When a child holds the tracks of a toy tank, this sleeve must let the acetal output gear slip at 0.7 to 0.9 N m; otherwise it passes 0.45 N m to a 4.5 mm hexagon shaft pushed through it. Measured from its middle, its ends turn at 41 rpm in acetal bushes of 10.15 mm bore that reach from 12.3 to 18.2 mm on each side, and everything stacked on it must lie within ±12 mm: the gear, with a 10.6 mm bore and a driving face 17 to 24 mm across that will be matched to the sleeve, a spring of 11 mm inside diameter that pushes with 34 N, or 41 N after 1 mm more, a 10 x 16 x 0.5 mm shim, and a DIN 6799 clip for an 8 mm groove. Yearly need: 100,000.

Nylon 6 is my choice because gear and bushes are acetal, and acetal rubbing on acetal wears and squeaks. The sleeve is moulded in one piece with its flange and teeth.

Twelve face teeth, 1 mm high with 45 degree flanks, stand on the flange at a mean radius of 10.1 mm. With a friction coefficient of 0.3, 34 N starts them climbing at 34 x 10.1 x 1.86 = 0.64 N m, and 41 N at the crest gives 0.77 N m. Friction decides the result, so the first parts must be measured.

The flange is 1.4 mm thick at its rim and thickens to 2.7 mm toward the sleeve, so that the spring does not dish it. The ends are 9.8 mm across, free in the bushes. The hexagon bore is made by two tapered pins that meet in the middle, with a lead-in at each mouth for the shaft. Two thin slides form the clip's groove.

The model, in CadQuery:

```python
"""Clutch sleeve. Runs in the gearbox's two bushes and turns the shaft. Output gear, spring, shim and clip are stacked on it"""

import math
import cadquery as cq

PIN_DRAFT = 0.55  # long bores
LEAD_IN = 0.4
SHAFT_AF = 4.5
HEX_PLAY = 0.12
JOURNAL_D = 9.8
SLEEVE_HALF = 18.2
CLUTCH_HALF, CLUTCH_FACE = 12, -10.6  # from the sleeve's flange to its clip, and the face that its teeth stand on
CLUTCH_ROOT = CLUTCH_FACE + 1.3  # the flange thickens toward the sleeve, so that the spring doesn't dish it
CLUTCH_TEETH, CLUTCH_TOOTH_H, CLUTCH_R0, CLUTCH_R1 = 12, 1, 8.5, 12
CLUTCH_CLIP_D = 8
CLUTCH_CLIP_T = 1


def turned(points):
    """A section (radius, z) revolved about z."""
    return cq.Workplane("XZ").polyline(points).close().revolve(360, (0, 0, 0), (0, 1, 0))


def post_root(d, root, tip):
    """The radius at the root of a drafted post, d across at its tip."""
    return d / 2 + abs(tip - root) * math.tan(math.radians(PIN_DRAFT))


def hex_bore():
    """Slides on the drive shaft: the upper half of the bore, widening from its waist, and a lead-in at its mouth."""
    r = SHAFT_AF / 2
    waist_af = SHAFT_AF + HEX_PLAY
    mouth_af = waist_af + 2 * SLEEVE_HALF * math.tan(math.radians(PIN_DRAFT))
    pin = (
        cq.Workplane("XY")
        .polygon(6, waist_af / math.cos(math.pi / 6))
        .workplane(offset=SLEEVE_HALF)
        .polygon(6, mouth_af / math.cos(math.pi / 6))
        .loft(ruled=True)
    )
    lead_in = turned([(0, SLEEVE_HALF), (r + 2 * LEAD_IN, SLEEVE_HALF), (r, SLEEVE_HALF - 2 * LEAD_IN), (0, SLEEVE_HALF - 2 * LEAD_IN)])
    return pin.union(lead_in)


def clutch_tooth():
    """A face tooth with flanks of 45 degrees, standing on the clutch's face."""
    foot, tip = 1.5 * CLUTCH_TOOTH_H, 0.5 * CLUTCH_TOOTH_H
    return (
        cq.Workplane("YZ", origin=(CLUTCH_R0, 0, 0))
        .polyline([(-foot, CLUTCH_FACE), (foot, CLUTCH_FACE), (tip, CLUTCH_FACE + CLUTCH_TOOTH_H), (-tip, CLUTCH_FACE + CLUTCH_TOOTH_H)])
        .close()
        .extrude(CLUTCH_R1 - 0.2 - CLUTCH_R0)
    )


def clutch_groove():
    return (
        cq.Workplane("XY", origin=(0, 0, CLUTCH_HALF - CLUTCH_CLIP_T - 0.05))
        .circle(JOURNAL_D / 2 + 1)
        .circle(CLUTCH_CLIP_D / 2)
        .extrude(CLUTCH_CLIP_T + 0.05)
    )


sleeve = turned([
    (0, -SLEEVE_HALF),
    (JOURNAL_D / 2, -SLEEVE_HALF),
    (post_root(JOURNAL_D, -CLUTCH_HALF, -SLEEVE_HALF), -CLUTCH_HALF),
    (post_root(JOURNAL_D, -CLUTCH_HALF, SLEEVE_HALF), -CLUTCH_HALF),
    (JOURNAL_D / 2, SLEEVE_HALF),
    (0, SLEEVE_HALF),
])
sleeve = sleeve.faces("<Z or >Z").edges("%CIRCLE").chamfer(LEAD_IN)
sleeve = sleeve.union(turned([(0, -CLUTCH_HALF), (CLUTCH_R1, -CLUTCH_HALF), (CLUTCH_R1, CLUTCH_FACE), (CLUTCH_R0 - 0.1, CLUTCH_FACE),
                              (CLUTCH_R0 - 1.5, CLUTCH_ROOT), (0, CLUTCH_ROOT)]))

tooth = clutch_tooth()
for k in range(CLUTCH_TEETH):
    sleeve = sleeve.union(tooth.rotate((0, 0, 0), (0, 0, 1), 360 * k / CLUTCH_TEETH))

bore = hex_bore()
result = sleeve.cut(clutch_groove()).cut(bore).cut(bore.mirror("XY"))
```
